A welded machine frame carries two robot arms on its front posts, and needs a member that ties those posts back into the cabinet. It runs level between two parallel steel cross tubes, each 40 mm square with 4 mm walls, whose facing sides are 390 mm apart. The arms' tilting moment of 1,900 N m works between two levels 417 mm apart, so each of the two members at a level sees up to 2.3 kN of push or pull. Its top must not stand above the cross tubes. The frame is coated as a whole and works on building sites; 80 members are needed a year.

The job is a straight push or pull over a short gap, so a plain length of square tube does it. I take 40 × 40 × 4 in S235, sawn square to 390 mm. It has the same section as the cross tubes, so its top and bottom lie flush with theirs, and the frame needs only one size of square tube.

The load doesn't set the wall. The section has about 549 mm², so 2.3 kN gives 2,300 / 549 = 4 MPa. The 4 mm wall matches the tubes it is welded to, which lets the welder keep one setting.

Nothing is fastened to this member, so it has no holes. Both ends are plain square cuts: it can go in either way round, and there is no left or right piece to mix up in the jig.

CAD program (FreeCAD, mm):

```python
"""Stringer."""

import FreeCAD as App
import Part
from FreeCAD import Vector

TUBE, TUBE_WALL, TUBE_R = 40, 4, 6  # frame tube
FRONT_X = 50
SHELF_RAIL_X = (480, 1020)
HALF = TUBE / 2


def rounded_bar(size, radius, length):
    bar = Part.makeBox(size, size, length, Vector(-size / 2, -size / 2, 0))
    corners = [e for e in bar.Edges if e.BoundBox.ZLength > length / 2]
    return bar.makeFillet(radius, corners)


def member(start, end):
    """A length of frame tube along z."""
    length = end - start
    outside = rounded_bar(TUBE, TUBE_R, length)
    inside = rounded_bar(TUBE - 2 * TUBE_WALL, TUBE_R - TUBE_WALL, length)
    return outside.cut(inside)


result = member(FRONT_X + HALF, SHELF_RAIL_X[0] - HALF)
Part.show(result)
```
